- Tubular middle of a robot joint motor's case. It carries the load between the front plate and a bracket at either end.
- Datum: rear plate's seating face, z = 0, front is +z; 0° is the connector side.
- Bracket screws: nine M3 on a 73 mm circle from 0°, from both ends.
- Front plate: rim 75.8 mm across, seated at z = 24.3, widening at 45° to 77.9 mm at z = 26.4; spigot 67.17 mm, back to z = 22.8. Three M1.6 screws on 73 mm from 100°; three 2 mm pins on 72 mm from 20°, standing 1.5 mm into the plate.
- Rear plate: pilot 68.27 mm, 1.6 mm long. Three M3 screws hold it, in the rear bracket holes at 0°, 160° and 200°.
- Rotor: 67.8 mm across, z = 3.7 to 19.6, lowered in from the rear. Its magnets strike the stator after 0.3 mm of side play.
- A lead guard slides in from the rear between the screws at 160° and 200°.
- Load: 17 N m torque or tilt, 500 N axial.
- Indoors, dusty.
- 10,000 a year.

The screw circle sets the size. M3 threads reach 38 mm radius, and 1.25 mm of metal outside them gives 78.5 mm.

Nine full-length ribs on a thin shell suit die casting in A380; from solid, most of the metal would be chips. The core draws to the rear, so the wall goes from 1.7 mm at the front seat to 1.15 mm at the rear, and the ribs from 6.6 to about 5.3 mm wide. Each rib is tapped M3, 6 mm deep, at both ends.

Six short ledges at the front take the case screws and pins. With a rear bracket, the pins carry 17/(3 × 0.036) = 157 N each.

The ribs are bored 68.3 mm. That seats the rear plate's pilot and leaves the rotor 0.25 mm a side, so it touches the ribs before its magnets touch the stator. Beyond z = 20.6 the bore steps down to 67.2 mm for the front spigot. The outside is turned and painted, with the fits masked.

The model, in build123d:

```python
"""Drum."""

import math
from collections import namedtuple
from build123d import *

Thread = namedtuple("Thread", "d pitch drill clear")
M1_6 = Thread(1.6, 0.35, 1.25, 1.8)
M3 = Thread(3, 0.5, 2.5, 3.2)
LEAD_IN = 0.3  # the rotor's yoke runs this far past its magnets
EDGE = 0.2  # broken edge
DRAFT = 3  # degrees, on the ledges; the ribs have a draft of their own
SMALL_FILLET = 0.5
REAM_STOCK, REAM_RUN_OUT = 0.2, 0.6
CASE_D, CASE_L = 78.5, 28
COVER_H = 13.5
MOUNT_CIRCLE, MOUNTS = 73, 9  # mounting face, front and rear: 9 x M3 on PCD 73
CASE_SCREWS, CASE_SCREW_START = 3, 100
STATOR_D = 62.4
SHEET_T, SHEETS = 0.35, 30
STACK_H = SHEET_T * SHEETS
AIR_GAP = 0.3
MAGNET_T = 1
MAGNET_L = 10.5
YOKE_T = 1.4  # it carries half a pole's flux to each side
YOKE_BORE = STATOR_D + 2 * (AIR_GAP + MAGNET_T)
YOKE_D = YOKE_BORE + 2 * YOKE_T
DISC_LIP_T = 2.6
PLATE_EDGE_T = 0.4
RIM_T = 2.5
MITRE_LAND = 0.3
SPIGOT_D = 67.2
PILOT_D, DRUM_EDGE = YOKE_D + 0.5, 0.5  # the ribs' bore guides the rotor in, with less play than the air gap
DRUM_BORE_REAR, DRUM_BORE_FRONT, DRUM_MOUTH_D = 76.2, 75.1, 76.3
DRUM_RIB_W, DRUM_RIB_DRAFT, LEDGE_W, LEDGE_L = 6.6, 1.5, 5.4, 7.5
MOUNT_THREAD_L, MOUNT_DRILL_L = 6, 7.5  # in both ends of each rib; the front plate's own nine holes are plain
CASE_THREAD_L, CASE_DRILL_L = 5, 6.2
CASE_PIN_D, CASE_PIN_L, CASE_PIN_PROUD, CASE_PIN_CIRCLE, CASE_PIN_START = 2, 6, 1.5, 72, 20  # they carry the torque when the drum is mounted by its rear face
REAR_T = 1.2
STATOR_Z = 23.5
ROTOR_Z = 18.4
FACE_Z = COVER_H + CASE_L
DRUM_Z = COVER_H + REAR_T
COIL_Z = STATOR_Z + STACK_H / 2
MAGNET_Z = COIL_Z - MAGNET_L / 2
YOKE_Z = ROTOR_Z + DISC_LIP_T
YOKE_L = MAGNET_Z + MAGNET_L + LEAD_IN - YOKE_Z


def polar(radius, angle):
    return radius * math.cos(math.radians(angle)), radius * math.sin(math.radians(angle))


def circle_of(radius, count, start=0):
    return [polar(radius, start + 360 * k / count) for k in range(count)]


MOUNT_AT = circle_of(MOUNT_CIRCLE / 2, MOUNTS)
CASE_SCREW_AT = circle_of(MOUNT_CIRCLE / 2, CASE_SCREWS, CASE_SCREW_START)
CASE_PIN_AT = circle_of(CASE_PIN_CIRCLE / 2, CASE_SCREWS, CASE_PIN_START)


def at_height(points, z):
    return [(x, y, z) for x, y in points]


def half_section(points):
    """The sketch that is revolved about z."""
    with BuildSketch(Plane.XZ) as section:
        Polygon(*[point[:2] for point in points], align=None)
        for radius, z, corner in (point for point in points if len(point) == 3):
            fillet(section.vertices().sort_by_distance((radius, z, 0))[0], corner)
    return section.sketch


def tongues(z, radius, width, count, start=0, reach=8):
    """Round-ended tongues that run outward from points on a circle."""
    with BuildSketch(Plane.XY.offset(z)) as sketch:
        with PolarLocations(radius + reach / 2, count, start):
            SlotCenterToCenter(reach, width)
    return sketch.sketch


def spokes(z, inner, outer, width, count, start=0):
    with BuildSketch(Plane.XY.offset(z)) as sketch:
        with PolarLocations((inner + outer) / 2, count, start):
            Rectangle(outer - inner, width)
    return sketch.sketch


MITRE_R = CASE_D / 2 - MITRE_LAND
DRUM_L, DRUM_STOP, GUIDE_L = FACE_Z - PLATE_EDGE_T - 0.05 - DRUM_Z, FACE_Z - RIM_T - DRUM_Z, YOKE_Z + YOKE_L + 1 - DRUM_Z
DRUM_SEAT = [(MITRE_R, DRUM_L), (DRUM_MOUTH_D / 2, DRUM_L - MITRE_R + DRUM_MOUTH_D / 2), (DRUM_MOUTH_D / 2, DRUM_STOP)]
DRUM_BORES = [(PILOT_D / 2 + EDGE, 0), (PILOT_D / 2, 2 * EDGE), (PILOT_D / 2, GUIDE_L), (SPIGOT_D / 2, GUIDE_L), (SPIGOT_D / 2, DRUM_STOP)]
DRUM_SECTION = [(DRUM_BORE_REAR / 2, 0), (CASE_D / 2, 0, DRUM_EDGE), (CASE_D / 2, DRUM_L), *DRUM_SEAT, (DRUM_BORE_FRONT / 2, DRUM_STOP)]


def drum_body(section, stock=0.0):
    """The shell with nine ribs for the mounting threads and six ledges for the case screws and pins, before they are bored."""
    with BuildPart() as drum:
        extrude(spokes(DRUM_STOP + stock, SPIGOT_D / 2 - 0.4, CASE_D / 2, DRUM_RIB_W, MOUNTS), -DRUM_STOP - 2 * stock, taper=DRUM_RIB_DRAFT)
        for start in (CASE_SCREW_START, CASE_PIN_START):
            extrude(tongues(DRUM_STOP + stock, MOUNT_CIRCLE / 2, LEDGE_W, CASE_SCREWS, start), -LEDGE_L - stock, taper=DRAFT)
        Cylinder(CASE_D / 2 - 1, 2 * DRUM_L, mode=Mode.INTERSECT)
        revolve(half_section(section), Axis.Z)
        upright = drum.edges().filter_by(lambda edge: edge.bounding_box().size.Z > LEDGE_L / 2)
        fillet(upright.filter_by(lambda edge: DRUM_BORE_FRONT < 2 * math.hypot(edge.center().X, edge.center().Y) < DRUM_BORE_REAR), SMALL_FILLET)  # the ribs' roots
    return drum.part


with BuildPart() as drum:
    add(drum_body(DRUM_SECTION))
    revolve(half_section([(0, 0), *DRUM_BORES, (0, DRUM_STOP)]), Axis.Z, mode=Mode.SUBTRACT)
    with Locations(*MOUNT_AT, *at_height(MOUNT_AT, DRUM_STOP)):
        Hole(M3.d / 2, MOUNT_THREAD_L)
        Hole(M3.drill / 2, MOUNT_DRILL_L)
    with Locations(*at_height(CASE_SCREW_AT, DRUM_STOP)):
        Hole(M1_6.d / 2, CASE_THREAD_L)
        Hole(M1_6.drill / 2, CASE_DRILL_L)
    with Locations(*at_height(CASE_PIN_AT, DRUM_STOP)):
        Hole(CASE_PIN_D / 2, CASE_PIN_L - CASE_PIN_PROUD)
        Hole((CASE_PIN_D - REAM_STOCK) / 2, CASE_PIN_L - CASE_PIN_PROUD + REAM_RUN_OUT)

result = drum.part
```
